- Carries the lever and pad of a table clamp. It slides on an upright rail and must lock there under load, at a friction of 0.1.
- Datum: main pin axis, x away from the rail, z up, angles from x toward z.
- Rail: middle at x = -139 mm, 28 mm along x, 11 mm thick, R3 corners.
- Main pin: 12 mm. The lever's cheeks straddle the arm there, 9.5 mm apart.
- A 4 mm pawl on the lever must catch at ten places, 8° apart, from 30° to 102°. Its nose reaches in to 24.4 mm from the pin. Its pivot is 34.5 mm out and 31° beyond the tooth. It also ends the lever's opening, with its nose at about 26°.
- Loads: 5,000 N upward at x = -6 mm; 1,500 N from the pawl.
- The pad's sole, 20 mm below the pin, must reach the table past a 12 mm collar round the rail.
- 10,000 a year.

The eye comes first. A load 133 mm from the rail tilts it, and it locks if friction exceeds its bearing height over 2 × 133. I make the bearing land 18 mm high, which needs 0.07, and relieve the eye above and below it. The land's edges then press with 37 kN each, so the arm is 42CrMo4, drop forged and hardened.

The eye sits 4.5 to 30.5 mm above the pin's level, and the beam cranks down to the nose. With the sole on the table, the eye clears the collar by 12 mm. An eye centred on the pin would hit it.

The dies part on the mid-plane, with 5° of draft. The beam is 19 mm wide and the nose 8.8 mm, to run between the cheeks.

The teeth are broached on a 26 mm radius, about 1.9 mm deep. Their steep flanks face the pawl's pivot, so the load does little to lift the pawl out. A lug at the nose's end stops the pawl.

CAD program (build123d, mm):

```python
"""Arm: x from the rail's middle, z from the main pin's axis."""

from math import cos, radians, sin
from build123d import *

def polar(radius, angle):
    return radius * cos(radians(angle)), radius * sin(radians(angle))


RAIL_W, RAIL_T, RAIL_R = 28, 11, 3
REACH = 125  # rail's edge to main pin; the throat, to the pad's middle, is 119
PIVOT_X = RAIL_W / 2 + REACH
EYE_PLAY, EYE_BACK, EYE_BOTTOM, BAND_TOP, EYE_TOP, ARM_TOP = 0.2, -29, 4.5, 17.5, 25, 30.5
LAND_FROM, LAND_TO = 7.5, 25.5  # the eye bears on this short land, so that it locks on an oily rail
EYE_RELIEF = (RAIL_W + 1.6, RAIL_T + 1.6, 4.2)  # above and below the land: length, width, corner radius
EYE_W, CROWN_W, BEAM_W, CRANK_W, NOSE_W = 28, 23, 19, 14, 8.8
NECK_FROM, NECK_TO, CRANK_FROM, CRANK_END, NOSE_END = 16, 33, 76, 101, PIVOT_X + 30.5
FORGE_DRAFT, FORGE_R, NOSE_R, RECESS_DRAFT = 5, 1.5, 1, 25
EYE_CORNER_R, BLEND_R = 10, 15
CREASE_Z, CREASE_R, BEAM_LEAN = 19, 10, 9
BEAM = [(EYE_BACK, EYE_BOTTOM, 3), (NECK_FROM, EYE_BOTTOM, 20), (NECK_TO, 3, 20), (79, 2, 4), (95, -10, 3), (CRANK_END, -10, 2.5),
        (CRANK_END, -3, 3), (73, 26, 3), (15, ARM_TOP, 3), (1.5, BAND_TOP, 2), (EYE_BACK, BAND_TOP, 3)]
CROWN = [(-26, 12), (14, 12), (14, EYE_TOP), (-18.5, EYE_TOP, 3)]
NOSE = [(72, 20.5), (84, 4), (97, -9.5), (NOSE_END, -11.5, 2.5), (NOSE_END, 15, 2), (PIVOT_X, 15), (113, 15), (98, 20, 6)]
LUG_NOTCH = [(31, 15.4), (28.3, 13.5, 1), (26, 8.5, 1), (22, 8.5, 1)]  # from the main pin; the lug's flat top stops the pawl
BEAM_PANEL = [(36, 8, 1.5), (73, 7, 1.5), (73, 17, 1.5), (36, 18, 1.5)]
NECK_PANEL = [(17, 8, 2), (32, 6.5, 3), (32, 19, 3), (17, 15, 2)]
PANEL_DEPTH = 0.8
WEB = [(93, 12, 1.5), (112, -5.5, 2), (164.5, -5.5, 1.5), (164.5, 7.5, 1.5), (PIVOT_X, 7.5), (PIVOT_X, 12)]
WEB_R, WEB_DEPTH = 20, 1.5
HUB_R = 10
TEETH, TOOTH_PITCH, FIRST_TOOTH = 10, 8, 30
TIP_R, ROOT_R, ROOT_FILLET, TOOTH_STOCK = 26, 23.7, 0.5, 1.5
TIP_LAND, FLANK_LEAN, RUN_OUT = 1, 1.4, 148  # degrees about the main pin; the flank thrusts straight at the pawl's pivot
MAIN_D = 12
PIN_PLAY = 0.2


def outline(corners):
    """A face from corners, rounded where they have a radius."""
    with BuildSketch() as sketch:
        Polygon(*[c[:2] for c in corners], align=None)
        for x, z, *radius in corners:
            if radius:
                fillet(sketch.vertices().sort_by_distance((x, z, 0))[0], *radius)
    return sketch.face()


def arm_plan(inset=0):
    """The arm from above: a wide eye that necks down to the beam."""
    eye, beam = EYE_W / 2 - inset, BEAM_W / 2 - inset
    side = [(EYE_BACK - 2, 4 - eye), (EYE_BACK + 5, -eye, EYE_CORNER_R), (NECK_FROM, -eye, BLEND_R), (NECK_TO, -beam, BLEND_R),
            (CRANK_FROM, -beam, BLEND_R), (CRANK_END + 1, inset - CRANK_W / 2)]
    return outline(side + [(x, -y, *r) for x, y, *r in reversed(side)])


def arm_forging():
    """The arm as it leaves the dies, which part on y = 0."""
    with BuildPart() as half:
        # Eye and cranked beam, whose flanks lean in toward the top
        with BuildSketch(Plane.XY.offset(CREASE_Z)) as plan:
            add(arm_plan())
        extrude(amount=-2 * CREASE_Z)
        extrude(plan.sketch, ARM_TOP - CREASE_Z + 1, taper=BEAM_LEAN)
        fillet(half.edges().filter_by_position(Axis.Z, CREASE_Z - 0.1, CREASE_Z + 0.1), CREASE_R)
        extrude(Plane.XZ * outline(BEAM), EYE_W / 2 + 1, taper=FORGE_DRAFT, mode=Mode.INTERSECT)
        flanks = [e for f in half.faces() if f.normal_at().Y < -0.5 for e in f.edges()]
        fillet([e for e in flanks if flanks.count(e) == 1], FORGE_R)
        # Crown, which lengthens the eye
        with BuildPart() as crown:
            extrude(Plane.XZ * outline(CROWN), CROWN_W / 2, taper=FORGE_DRAFT)
            fillet(crown.edges().group_by(Axis.Y)[0], FORGE_R)
        # Nose, with the arc for the teeth and a sunken web round the hub
        with BuildPart() as nose:
            with BuildSketch(Plane.XZ):
                add(outline(NOSE))
                with Locations((PIVOT_X, 0)):
                    Circle(TIP_R + TOOTH_STOCK, arc_size=180, align=None)
            extrude(amount=NOSE_W / 2, taper=FORGE_DRAFT)
            fillet(nose.edges().group_by(Axis.Y)[0], NOSE_R)
            with BuildSketch(Plane.XZ.offset(NOSE_W / 2)):
                add(outline(WEB))
                with Locations((PIVOT_X, 0)):
                    Circle(WEB_R, arc_size=180, align=None)
                    Circle(HUB_R, mode=Mode.SUBTRACT)
            extrude(amount=-WEB_DEPTH, taper=RECESS_DRAFT, mode=Mode.SUBTRACT)
        # Sunken panels in the flank
        with BuildPart(mode=Mode.SUBTRACT):
            for panel, width in (BEAM_PANEL, BEAM_W), (NECK_PANEL, EYE_W):
                with BuildSketch(Plane.XZ.offset(width / 2)):
                    add(outline(panel))
                extrude(amount=(BEAM_W - width) / 2 - 1, taper=RECESS_DRAFT)
            extrude(arm_plan(PANEL_DEPTH), ARM_TOP, mode=Mode.SUBTRACT)
        mirror(about=Plane.XZ)
    return half.part


def tooth_gaps():
    """What the broach takes from the arm's rim, about the main pin: a ramp, a land and a steep flank for each tooth."""
    corners = list(LUG_NOTCH)
    for k in range(TEETH + 1):
        tip = FIRST_TOOTH + k * TOOTH_PITCH
        corners += [polar(TIP_R, tip - TIP_LAND), polar(TIP_R, tip), (*polar(ROOT_R, tip + FLANK_LEAN), ROOT_FILLET)]
    return corners[:-1] + [polar(TIP_R + 2, RUN_OUT), polar(3 * TIP_R, 105), polar(3 * TIP_R, 65)]


with BuildPart() as arm:
    add(arm_forging())
    with BuildSketch(Plane.XZ), Locations((PIVOT_X, 0)):
        add(outline(tooth_gaps()))
        Circle((MAIN_D + PIN_PLAY) / 2)
    extrude(amount=NOSE_W, both=True, mode=Mode.SUBTRACT)
    with BuildSketch():
        RectangleRounded(RAIL_W + EYE_PLAY, RAIL_T + EYE_PLAY, RAIL_R)
    extrude(amount=ARM_TOP, mode=Mode.SUBTRACT)
    with BuildSketch(Plane.XY, Plane.XY.offset(LAND_TO)):
        RectangleRounded(*EYE_RELIEF)
    extrude(amount=LAND_FROM, mode=Mode.SUBTRACT)

result = arm.part
```
